A turning head needs an end stop that gives way a little, so that it can turn 170° to each side. Your part is the piece that the head's pin strikes. It slides in a curved channel and squeezes a urethane cord at either end.

All sizes are from the turning axis and the channel's floor. The channel runs between radii 51 and 60.6, is 8.4 high, and spans 62° each way from its middle. The cords are 8 mm thick and fill it from 12° outward. The channel's roof, up to z = 12, has an opening between radii 47.5 and 58.3, 17.5° each way. The pin is 8 mm in diameter at 55 mm radius and hangs from z = 21 down to 13.

A head coasting with its arms drawn in brings 3.2 J and peaks at 570 N; the slider then moves up to 13°. It runs dry in a cleanroom. Quantity: 300 a year.

The slider is a curved shoe with a lug standing up through the roof's opening. It is milled from 7075 bar and hard anodised, because it slides dry on aluminium.

The shoe spans 12° each way, 23 mm along the pin's circle against 9.2 mm of width, so it is guided over more than twice its width. It has 0.2 mm of play at both walls and under the roof.

The lug is 8 mm wide. Together with the 8 mm pin it costs asin(8 / 55) = 8.4° at each end, so the head meets it at 171.6°, just past the 170° needed. It rises to 19.5 mm, which gives 6.5 mm of contact with the pin and 1.5 mm of air under the head. At its root, 570 N on an 8 mm lever bends a section 5.8 × 8 mm: 4,600 / 62 = 74 MPa, far below the yield of 7075.

The part in OpenSCAD (millimetres):

```openscad
// Stop slider. The turning head's pin meets its lug just past either end of the range; coasting at full speed, 3.2 J, it squeezes a cord by 11 with 570 N.

$fn = 360;

CAP_RING_R = 51;
STOP_CHANNEL = [60.6, 62, 8.4];
SLIDER_ARC = 12;
SLIDER_PLAY = 0.2;
LUG_W = 8;
LUG_R = 57;
LUG_H = 19.5;

eps = 0.01;

r = STOP_CHANNEL[0];
height = STOP_CHANNEL[2];

function polar(r, angle) = r * [cos(angle), sin(angle)];

// Part of a disc, to both sides of +X.
module sector(outer, half) {
    steps = ceil(2 * half * $fn / 360);
    polygon(concat(
        [[0, 0]],
        [for (i = [0:steps]) polar(outer, -half + 2 * half * i / steps)]
    ));
}

difference() {
    union() {
        linear_extrude(height - SLIDER_PLAY)
            sector(r - SLIDER_PLAY, SLIDER_ARC);

        linear_extrude(LUG_H)
            intersection() {
                sector(LUG_R, SLIDER_ARC);
                translate([0, -LUG_W / 2])
                    square([LUG_R + 1, LUG_W]);
            }
    }
    translate([0, 0, -eps])
        cylinder(r = CAP_RING_R + SLIDER_PLAY, h = LUG_H + 2 * eps);
}
```
